Two of these contacts connect the ends of a row of three AA cells in a toy to its wiring, carrying up to 0.85 A; that makes 120,000 a year. A cell lies with its axis 7.15 mm above the bay's floor and drops in from above, leaving about 2.3 mm between its end and the end wall. The contact stands against that wall between plastic guides 11.9 mm apart, centred on the cell, and is pushed down to the floor. A slot in the floor, 3 mm by 1 mm and centred 4.5 mm to the right of the cell's axis as seen from the cell, leads to the wire below, where it is soldered. The contact must press with about 5 N, on a flat end or on a nub 5 mm across, and stay put when cells are changed.

A stamped plate with a cut-out tongue gives spring, mounting and solder tag in one piece. The strip is 0.3 mm spring steel, nickel plated against corrosion and for a clean contact.

The tongue is 4.4 mm wide and hangs from the top of the plate, so a cell pushed in from above slides down it and does not catch its tip. It leans out about 15 degrees when loaded, which fills the gap, and its tip ends about 4.7 mm above the floor, where it still meets the nub's lower edge. At 5 N the root sees 5 × 8.2 / 0.066 = 621 MPa. Soft brass would take a set at that stress.

The model shows the tongue free, bent to 21 degrees. 5 N bends the tongue back by 5 × 8.2³ / (3 × 206,000 × 0.0099) = 0.45 mm. It also bends the plate's two legs beside the tongue, each 2.9 mm wide, which lets the tip back by another 5 × 8.2³ / (3 × 206,000 × 0.0131) = 0.34 mm. So the free tip stands 0.8 mm past the cell's end, about 3.1 mm from the wall.

A tongue 1.5 mm longer and bent to 14 degrees would miss the 5 N: its tip would stand only 0.2 mm past the cell's end and press with about 1 N. Bent to 21 degrees it would give 5 N, but its free tip would stand 3.7 mm from the wall. Ribs beside the plus contact's tongue stop the flat end of a cell put in the wrong way round at 3.4 mm, and the longer tongue would still touch it.

The bar above the tongue gives a little too. Measure the force on the first stampings in their guides, with the tip held 2.3 mm from the wall, and correct the bend until it is 5 N, keeping the free tip less than 3.4 mm from the wall.

The plate is 12 mm wide and 16.5 mm high. A barb on each edge, sloped the way it is pushed in and square behind, bites into the guides. The upper corners are bevelled. A tag 2 mm wide passes 5 mm down through the floor for the wire.

The model, in CadQuery:

```python
"""Cell terminal, drawn with its tongue free; a cell presses the tongue back toward the wall."""

import math
import cadquery as cq

CELL_PITCH = 15
STRIP_T, STRIP_R, CONTACT_H, CONTACT_W, TONGUE_W, TONGUE_SLOT, TONGUE_L, TONGUE_BEND = 0.3, 1.2, 16.5, 12, 4.4, 0.9, 7.7, 21
BARB_H, BARB_L, CONTACT_BARB, CONTACT_CORNER = 0.35, 1.6, 2.2, 2.5


def sin(degrees):
    return math.sin(math.radians(degrees))


def cos(degrees):
    return math.cos(math.radians(degrees))


def polar(radius, angle, about=(0, 0)):
    return about[0] + radius * cos(angle), about[1] + radius * sin(angle)


def strip(plane, lengths, bend, radius=STRIP_R):
    """The edge view of a bent strip: it runs along x from the origin with its underside on y = 0; a positive bend folds it up."""
    centre = (lengths[0], STRIP_T + radius)
    under, top = polar(radius + STRIP_T, bend - 90, centre), polar(radius, bend - 90, centre)
    return (
        cq.Workplane(plane)
        .moveTo(0, 0)
        .lineTo(lengths[0], 0)
        .threePointArc(polar(radius + STRIP_T, bend / 2 - 90, centre), under)
        .lineTo(*polar(lengths[1], bend, under))
        .lineTo(*polar(lengths[1], bend, top))
        .lineTo(*top)
        .threePointArc(polar(radius, bend / 2 - 90, centre), (lengths[0], STRIP_T))
        .lineTo(0, STRIP_T)
        .close()
    )


def barb(edge, shoulder, way):
    """A tooth on a strip's edge: square at its shoulder, and sloping off the way that the strip is pushed in."""
    return [(edge, shoulder), (edge + math.copysign(BARB_H, edge), shoulder), (edge, shoulder + way * BARB_L)]


def cell_contact_edge(half):
    """A contact's left edge, from the bay's floor up."""
    return [(-half, 0), *barb(-half, CONTACT_BARB, -1)[::-1], (-half, CONTACT_H - CONTACT_CORNER), (CONTACT_CORNER - half, CONTACT_H)]


def cell_contact_blank(cells):
    """Corners of the plate without its tongues, which hang from the root line; y is up from the bay's floor."""
    half, root, slot = (CONTACT_W + (cells - 1) * CELL_PITCH) / 2, CONTACT_H - 3.5, TONGUE_W / 2 + TONGUE_SLOT
    middles = [(k - (cells - 1) / 2) * CELL_PITCH for k in range(cells)]
    lower = [corner for x in middles for corner in ((x - slot, 0), (x - slot, root), (x + slot, root), (x + slot, 0))]
    tag = [(half - 2.5, 0), (half - 2.5, -5), (half - 0.5, -5), (half - 0.5, 0)] if cells == 1 else []
    edge = cell_contact_edge(half)
    return [*edge[::-1], *lower, *tag, *((-x, y) for x, y in edge)], middles, root


cells = 1

corners, middles, root = cell_contact_blank(cells)
contact = cq.Workplane("XY").polyline(corners).close().extrude(STRIP_T)
for x in middles:
    plane = cq.Plane(origin=(x, root, 0), xDir=(0, -1, 0), normal=(-1, 0, 0))
    tongue = strip(plane, [0.5, TONGUE_L], TONGUE_BEND).extrude(TONGUE_W / 2, both=True)
    contact = contact.union(tongue)

result = contact
```
